We need the sealing end of a high-purity gas fitting, 3,000 a year. Take the seal plane as datum.

- **At 0:** the part presses squarely on an O-ring, 6.07 x 1.78 mm, held in the mating port.
- **At 4.0 mm:** a swivel nut pulls the part forward from behind. The nut's threaded end has 12.9 mm crests that must pass over the part. Its shoulder has an 8.7 mm hole with a 0.2 mm chamfer, and slides along the part.
- **At 15.0 mm:** the part is butt welded to a neck of dual-certified 316/316L, 8.1 mm outside and 4.6 mm inside once finished.

Pressure reaches 703 bar, which puts 5.1 kN on the nut's shoulder. The line also runs under high vacuum, and dry inert gas touches the bore. The welded wall must stay within 138 MPa.

The part has to seal on its front, be pulled from behind and weld to a 316 neck. I turn it from the same dual-certified 316 bar, so the weld joins like to like.

- **Flange:** 12.4 mm across, which passes the 12.9 mm crests with 0.25 mm a side. It is 4.0 mm thick; shear around the neck is 5,100/(π × 8.1 × 4.0) = 50 MPa.
- **Seal face:** flat from 5.0 to 11.4 mm after the edges are broken, so it covers the whole ring, 6.07 to 9.63 mm. It is lapped, because a radial scratch would leak.
- **Neck:** 8.1 mm over a 4.6 mm bore. Hoop stress at the bore is 137 MPa at 703 bar. The end is square for the butt weld.
- **Root fillet:** 0.4 mm under the flange. It eases the corner and fits within the chamfer on the nut's hole.

The bore is drilled to 4.4 mm and reamed to size after welding.

The part in CadQuery (millimetres):

```python
"""Gland."""

import cadquery as cq

BORE = 4.6  # reamed through the weld
EDGE = 0.2
NECK_D = 8.1
GLAND_LEN = 15.0
FLANGE_D, FLANGE_LEN = 12.4, 4.0
SEAL_EDGE = 0.5  # leaves a flat face for an AS568-010 O-ring, 6.07 x 1.78
FLANGE_FILLET = 0.4


def section(*points):
    """Half section about Z through (diameter, z) points."""
    return cq.Workplane("XZ").polyline([(d / 2, z) for d, z in points]).close()


def rim(piece, d, z):
    """The circular edge of that diameter at that height."""
    return piece.edges("%CIRCLE").filter(
        lambda e: abs(2 * e.radius() - d) < 0.01 and abs(e.Center().z - z) < 0.01)


gland = section((BORE, 0), (FLANGE_D, 0), (FLANGE_D, FLANGE_LEN), (NECK_D, FLANGE_LEN),
                (NECK_D, GLAND_LEN), (BORE, GLAND_LEN)).revolve(360, (0, 0, 0), (0, 1, 0))
gland = rim(gland, FLANGE_D, 0).chamfer(SEAL_EDGE)
gland = rim(gland, FLANGE_D, FLANGE_LEN).add(rim(gland, BORE, 0)).chamfer(EDGE)
gland = rim(gland, NECK_D, FLANGE_LEN).fillet(FLANGE_FILLET)

result = gland
```
